On top of a robot arm's shoulder housing sits an angle encoder that service staff must reach now and then; close the housing over it. Measure from the upright swing axis and the housing's top rim. The rim is a half ring, 24.8 mm inside radius and 28 outside, running straight back to a column face 14 mm behind the axis. Inside it a bearing block of 24 mm radius rises 2 mm above the rim. The encoder's board and screws reach 5.6 mm above the rim, and its cable leaves backwards into the column. The shield behind ends 10 mm above the rim, and the lid shouldn't stand higher. It carries no load but a hand. We build 20 a year.

The lid has to clear the encoder, come off easily and stay within 10 mm of height. It is printed in PA12 like a shallow cap and painted to match its surroundings.

The outside radius is 26.8 mm, 1.2 inside the housing's, so a small mismatch shows as a step and not as an overhang. The inside radius of 24.6 leaves 0.6 mm round the bearing block and a 2.2 mm wall. About 2 mm of that wall's width lands on the rim, enough for a strip of adhesive tape. Nothing pulls on the lid, and tape peels off for service without screws beside the encoder.

The pocket is 6.5 mm deep over the rim, which leaves 0.9 mm above the encoder's screws and 3 mm of roof. The back is open for the cable and stops 0.2 mm short of the column. A 2.5 mm chamfer runs round the top edge.

The lid itself is 9.5 mm tall. If it took up all 10 mm, tape 0.2 mm thick would lift its top 0.2 mm above the shield. On its tape it now stands 9.7 mm above the rim, which leaves 0.3 mm for paint and the print's scatter.

The model, in build123d:

```python
"""Shoulder lid, drawn in its place on the robot: x is forward and z up, the swing axis stands at x = 106, y = 0, and the housing's rim lies at z = 1080."""

import math
from build123d import *

X, Y, Z = Vector(1, 0, 0), Vector(0, 1, 0), Vector(0, 0, 1)
face_x = 92
swing_x = 106
cover_z1 = 1090
lid_drop = 0.5  # the lid's top lies so far under the shield's, for the tape, paint and the print's scatter
housing_r = 28
hub_r = 24
yoke_z1 = 1072
top_block_t = 10


def outline(points):
    """A face in XY through points (x, y), or (x, y, radius) at a rounded corner."""
    spots, corners = [Vector(*p[:2]) for p in points], []
    for k, (point, here) in enumerate(zip(points, spots)):
        if len(point) < 3:
            corners.append([here])
            continue
        back, on = (spots[k - 1] - here).normalized(), (spots[(k + 1) % len(spots)] - here).normalized()
        half, r = math.radians(back.get_angle(on)) / 2, point[2]
        corners.append([here + back * r / math.tan(half), here + (back + on).normalized() * (r / math.sin(half) - r), here + on * r / math.tan(half)])
    edges = []
    for corner, following in zip(corners, corners[1:] + corners[:1]):
        if len(corner) == 3:
            edges.append(Edge.make_three_point_arc(*corner))
        if (following[0] - corner[-1]).length > 1e-6:
            edges.append(Edge.make_line(corner[-1], following[0]))
    face = Face(Wire(edges))
    return face if face.normal_at().Z > 0 else -face


def prism(face, axis, start, end):
    """A sketch extruded along an axis. The sketch lies in (y, z) for X, in (x, z) for Y and in (x, y) for Z."""
    plane = Plane.YZ if axis is X else Plane.XZ if axis is Y else Plane.XY
    return Solid.extrude(Pos(axis * start) * (plane * face), axis * (end - start))


def cut(*tools):
    add(list(tools), mode=Mode.SUBTRACT)


top_block_z = yoke_z1 + top_block_t

drum = lambda r, back: outline([(back, -r), (swing_x + r, -r, r), (swing_x + r, r, r), (back, r)])
with BuildPart() as p:
    add(prism(drum(housing_r - 1.2, face_x + 0.2), Z, yoke_z1 + 8, cover_z1 - lid_drop))
    chamfer([e for e in p.faces().sort_by(Axis.Z)[-1].edges() if e.center().X > face_x + 1], 2.5)
    cut(prism(drum(hub_r + 0.6, 60), Z, yoke_z1, top_block_z + 4.5))

result = p.part
```
